The upper link of an underwater arm is built from two parallel side plates. This part closes the link's back. Measure x from the shoulder pivot toward the knuckle pin, at x = 560 mm.

- Side plates: aluminium 6061, 8 mm thick, inner faces 55 mm apart. They reach 48 mm from the pivot line as far as x = 560; beyond it their edges curve in.
- The closing part's inner face lies 40 mm from the pivot line, and is welded to both plates.
- With the arm raised, the shoulder's cheeks reach x = 52 at that depth.
- The next link's heel turns on a 35 mm radius about the knuckle pin.
- Loads: 250 N m sideways, from the arm's swing drive, and 150 N m of twist: with the arm raised to work, that drive's side push of 230 N at the jaws acts 0.65 m off the link's line.
- One a year, used in sea water.

Two loose plates would lean and twist under a side load. A flat strip along the back ties them into a frame. It is 6061-T6, so that it welds to them, and a plain laser-cut rectangle of 530 × 55 mm.

The width is the gap between the plates. The strip starts at x = 70, which keeps 18 mm from the cheeks with the arm raised. It runs to x = 600, past the knuckle pin, so that the plates are held together on both sides of that hole. The next link's heel passes 5 mm under it. The plates' edges curve away at about x = 585, so the weld ends there and the last 15 mm is free.

The link bears its loads: as flanges 63 mm apart, the side plates see about 5 MPa from the 250 N m. The 150 N m of twist puts about 34 MPa of shear in the plates, taken with this strip as an open channel; beside a weld, 6061 yields in shear at about 60 MPa. I choose 5 mm of thickness because it welds well to 8 mm plate.

The part in build123d (millimetres):

```python
"""Back web. x runs from the shoulder pivot; z = 0 is the inner face, 40 mm from the pivot line."""

from build123d import *

SIDE_HALF = 27.5
WEB_T = 5
BACK_WEB = (70, 600)


def outline(points, plane=Plane.XY):
    """A sketch through points (u, v) or (u, v, corner radius)."""
    with BuildSketch(plane) as sketch:
        Polygon(*[p[:2] for p in points], align=None)
        for u, v, r in (p for p in points if len(p) == 3):
            fillet(sketch.vertices().sort_by_distance((u, v, 0))[0], r)
    return sketch.sketch


def block(x, y, z0, z1, at=(0, 0), r=0, mode=Mode.ADD):
    """A rectangular boss or pocket from z0 to z1, with upright corners of radius r."""
    corners = [(at[0] + sx * x / 2, at[1] + sy * y / 2, r)[:3 if r else 2] for sx, sy in ((-1, -1), (1, -1), (1, 1), (-1, 1))]
    extrude(outline(corners, Plane.XY.offset(z0)), z1 - z0, mode=mode)


span = BACK_WEB

with BuildPart() as p:
    block(span[1] - span[0], 2 * SIDE_HALF, 0, WEB_T, (sum(span) / 2, 0))

result = p.part
```
